The housing joins a palletizing robot's pitch axis (level) to its tool axis (upright). It hangs at the arm's end, so every kilogram counts. Datum: the pitch axis.

- Pitch reducer: 190 mm pilot, twelve M8 on a 216 mm circle, face 48 mm to one side. Its motor: 110 mm spigot, four M8 on a 145 mm circle, face 62 mm to the other side.
- Tool axis: 300 mm out. Its reducer: 204 mm pilot, twelve M8 on a 234 mm circle, face 196 mm below the datum, looking down.
- Tool motor: same pattern, shaft down, register 74 mm below the datum, 120 mm from the tool axis and 70° round from the outward line.
- Between them runs a spur pair, 196 mm and 52 mm over the teeth, in oil.
- A 60 mm passage for leads stays open along the tool axis, in a 70 mm tube that turns with the tool; a 90 mm seal round the tube closes the top of the oil room.
- A 10 mm pin clocks each reducer, on its circle of screws: the pitch reducer's level with the pitch axis, on the side away from the tool axis; the tool reducer's 155° round from the outward line, the same way as the tool motor.
- A conduit holder stands on the tool housing, 103 mm below the datum. Its one M8 lies 30 mm back from the tool axis and 112 mm to the pitch reducer's side.
- Load: 470 kg; 4 kNm peak about the pitch axis.
- Yearly need: 40.

Four machined seats, two level and two upright, with oil rooms behind them, suit one casting: the axes then hold their positions without joints. A356 in the T6 state keeps it light, and sand casting fits 40 a year.

A pitch barrel about 240 mm across and a tool housing about 280 mm across are joined by a neck 106 mm wide. The neck's underside slopes down into the tool housing's wall, so its root is about 82 mm deep. There 4 kNm gives some 34 MPa. Local peaks will be well above that and need a test.

The tool motor sits on a bulge 150 mm square, which encloses the pinion and opens into the gear's room. A pocket lightens the neck and opens only into the pitch barrel, so the two oil rooms stay separate. Each has its own M12 × 1.5 filler.

The reducer pilots are bored 32 mm deep and are a little wider behind, so the tool cuts only where it must. A reamed hole beside each clocks its reducer.

The model, in CadQuery:

```python
"""Wrist housing."""

import math
import cadquery as cq

WRIST_OUT = 300
PITCH_FLANGE_T, PITCH_BODY_R, PITCH_PROUD = 30, 95, 2
PITCH_CASE_RING, PITCH_DOWEL = (108, [15 + 30 * k for k in range(12)]), (10, 180)
HOLLOW_BODY_R = 102
HOLLOW_CASE_RING, HOLLOW_DOWEL = (117, [10 + 30 * k for k in range(12)]), (10, 205)
MOTOR_SPIGOT_D, MOTOR_PITCH_D = 110, 145
KNUCKLE_FACE = -80
WRIST_FACE, A5_SEAT = KNUCKLE_FACE + PITCH_PROUD + PITCH_FLANGE_T, 62
WRIST_TOP, WRIST_WAIST, WRIST_BOTTOM, A6_SEAT, WRIST_R = -103, -128, -196, -74, 140
MODULE = 2
PINION_TEETH = 24
GEAR_TEETH = 96
A6_BEARING = 70
GEAR_CENTRES = MODULE * (PINION_TEETH + GEAR_TEETH) / 2
A6_MOTOR = (WRIST_OUT + GEAR_CENTRES * math.cos(math.radians(A6_BEARING)), GEAR_CENTRES * math.sin(math.radians(A6_BEARING)))
FACING = {"+Z": (0, 0, 1), "-Z": (0, 0, -1), "+Y": (0, 1, 0), "-Y": (0, -1, 0)}


def at(x=0, y=0, z=0, way="+Z"):
    """A plane whose normal points that way."""
    return cq.Plane((x, y, z), (1, 0, 0), FACING[way])


ALONG_Y = at(way="+Y")


def polar(radius, angle):
    return radius * math.cos(math.radians(angle)), radius * math.sin(math.radians(angle))


def ring(radius, angles):
    return [polar(radius, a) for a in angles]


def outline(points):
    """A polygon; a third number rounds that corner."""
    sketch = cq.Sketch().face(cq.Wire.makePolygon([cq.Vector(p[0], p[1], 0) for p in points], close=True))
    for x, y, radius in (p for p in points if len(p) > 2):
        sketch = sketch.reset().vertices(cq.selectors.NearestToPointSelector((x, y, 0))).fillet(radius)
    return sketch.reset()


def turned(points, place):
    """Revolves a half section (radius, height) about the normal of place."""
    section = cq.Plane(place.origin, place.xDir, place.yDir * -1)
    return cq.Workplane(section).placeSketch(outline(points)).revolve(360, (0, 0, 0), (0, 1, 0))


def disc(d, z0, z1, place, points=((0, 0),)):
    return cq.Workplane(place).workplane(offset=z0).pushPoints(list(points)).circle(d / 2).extrude(z1 - z0)


def seat(d, depth, place, lead=1):
    """A machined bore with its lead-in."""
    return turned([(0, 0), (d / 2 + lead, 0), (d / 2, -lead), (d / 2, -depth), (0, -depth)], place)


def tapped(place, points, screw, depth, through=False, pitch=1.25):
    if through:
        return disc(screw, -depth - 1, 1, place, points)
    core = disc(round(screw - pitch + 0.01, 1), -depth - 3 * pitch, 0, place, points)
    return disc(screw, -depth, 1, place, points).union(core)


def case_dowel(radius, dowel, face):
    """Its hole in the face that carries a reducer's case."""
    d, angle = dowel
    depth = d + 2
    d = d - 0.02  # tight, to hold the dowel
    place = cq.Plane(face.toWorldCoords(polar(radius, angle)), face.xDir, face.zDir)
    # it ends in the drill's point
    return turned([(0, 1), (d / 2, 1), (d / 2, -depth), (0, -depth - 0.3 * d)], place)


A5_CASE = at(y=WRIST_FACE, way="-Y")
A5_MOTOR, A6_MOTOR_SEAT = at(y=A5_SEAT, way="+Y"), at(*A6_MOTOR, A6_SEAT)
A6_CASE = at(WRIST_OUT, 0, WRIST_BOTTOM, "-Z")
MOTOR_RING = ring(MOTOR_PITCH_D / 2, (45, 135, 225, 315))
WRIST_FILLERS = [at(108, A5_SEAT - 2, -88, "+Y"), at(WRIST_OUT + 40, -60, WRIST_TOP)]
HOLDER = at(WRIST_OUT, -112, WRIST_TOP)
HOLDER_SCREW = (-30, 0)
WRIST_HOLES = [
    *[tapped(p, [(0, 0)], 12, wall, True, 1.5) for p, wall in zip(WRIST_FILLERS, (24, 13))],
    tapped(A5_CASE, ring(*PITCH_CASE_RING), 8, 22),
    tapped(A6_CASE, ring(*HOLLOW_CASE_RING), 8, 22),
    tapped(A5_MOTOR, MOTOR_RING, 8, 17),
    tapped(A6_MOTOR_SEAT, MOTOR_RING, 8, 17),
    tapped(HOLDER, [HOLDER_SCREW], 8, 16),
]
WRIST_DOWELS = [case_dowel(PITCH_CASE_RING[0], PITCH_DOWEL, A5_CASE), case_dowel(HOLLOW_CASE_RING[0], HOLLOW_DOWEL, A6_CASE)]
HAUNCH_X, HAUNCH_Z = 70, -190  # the neck deepens from under the pitch barrel into the wall of the tool housing
GEAR_ROOM, PINION_ROOM, SEAL_D, SEAL_W, SEAL_STOP, SEAL_SEAT = 80, 92, 90, 10, 78, at(WRIST_OUT, 0, WRIST_TOP - 0.5)


def wrist_skin():
    # pitch barrel and neck
    neck = outline([(-121, WRIST_WAIST, 118), (HAUNCH_X, WRIST_WAIST, 40), (190, HAUNCH_Z), (196, -108), (125, -50, 40), (121, 122, 119), (-120, 122, 119)])
    body = cq.Workplane("XZ").workplane(offset=2 - A5_SEAT).placeSketch(neck).extrude(A5_SEAT - WRIST_FACE - 4)
    body = body.union(disc(236, WRIST_FACE, 0, ALONG_Y)).union(disc(200, 0, A5_SEAT, ALONG_Y))

    # tool housing
    sections = [
        outline([(*polar(WRIST_R + 3 - abs(z - WRIST_WAIST) / 40, 30 * k + 5), 40) for k in range(12)]).moved(cq.Location((WRIST_OUT, 0, z)))
        for z in (WRIST_TOP, WRIST_WAIST, WRIST_BOTTOM)
    ]
    body = body.union(cq.Workplane("XY").placeSketch(*sections).loft(ruled=True))

    # motor bulge
    sections = [
        cq.Sketch().rect(side, side).vertices().fillet(radius).reset().moved(cq.Location((*A6_MOTOR, z)))
        for z, side, radius in ((A6_SEAT, 146, 20), (WRIST_WAIST, 150, 22), (-165, 140, 44), (-184, 104, 48))
    ]
    return body.union(cq.Workplane("XY").placeSketch(*sections).loft(ruled=True))


def wrist_room():
    pitch = turned([(0, WRIST_FACE - 10), (PITCH_BODY_R - 3, WRIST_FACE - 10), (PITCH_BODY_R - 3, WRIST_FACE + 25), (PITCH_BODY_R + 3, WRIST_FACE + 35), (PITCH_BODY_R + 3, 34, 10),
                    (MOTOR_SPIGOT_D / 2 - 3, 34), (MOTOR_SPIGOT_D / 2 - 3, A5_SEAT + 10), (0, A5_SEAT + 10)], ALONG_Y)
    gear = turned([(0, 10), (HOLLOW_BODY_R - 3, 10), (HOLLOW_BODY_R - 3, -25), (HOLLOW_BODY_R + 3, -35), (HOLLOW_BODY_R + 3, -GEAR_ROOM, 6),
                   (SEAL_STOP / 2, -GEAR_ROOM), (SEAL_STOP / 2, -135), (0, -135)], A6_CASE)
    pinion = turned([(0, 10), (MOTOR_SPIGOT_D / 2 - 3, 10), (MOTOR_SPIGOT_D / 2 - 3, -18), (58, -26), (54, -PINION_ROOM, 20), (0, -PINION_ROOM)], A6_MOTOR_SEAT)
    neck = (
        cq.Workplane("XZ")
        .workplane(offset=-36)
        .placeSketch(outline([(20, -110, 12), (172, -110, 5), (108, -58, 12), (60, -20), (20, -20)]))
        .extrude(52)
    )
    return pitch.union(gear).union(pinion).union(neck)


part = (
    wrist_skin()
    .cut(wrist_room())
    .cut(seat(2 * PITCH_BODY_R, 32, A5_CASE))
    .cut(seat(2 * HOLLOW_BODY_R, 32, A6_CASE))
    .cut(seat(MOTOR_SPIGOT_D, 30, A5_MOTOR))
    .cut(seat(MOTOR_SPIGOT_D, 24, A6_MOTOR_SEAT))
    .cut(disc(SEAL_D + 10, 0, A6_SEAT - WRIST_TOP + 1, SEAL_SEAT))
    .cut(seat(SEAL_D, SEAL_W, SEAL_SEAT))
)
for hole in WRIST_HOLES + WRIST_DOWELS:
    part = part.cut(hole)

result = part
```
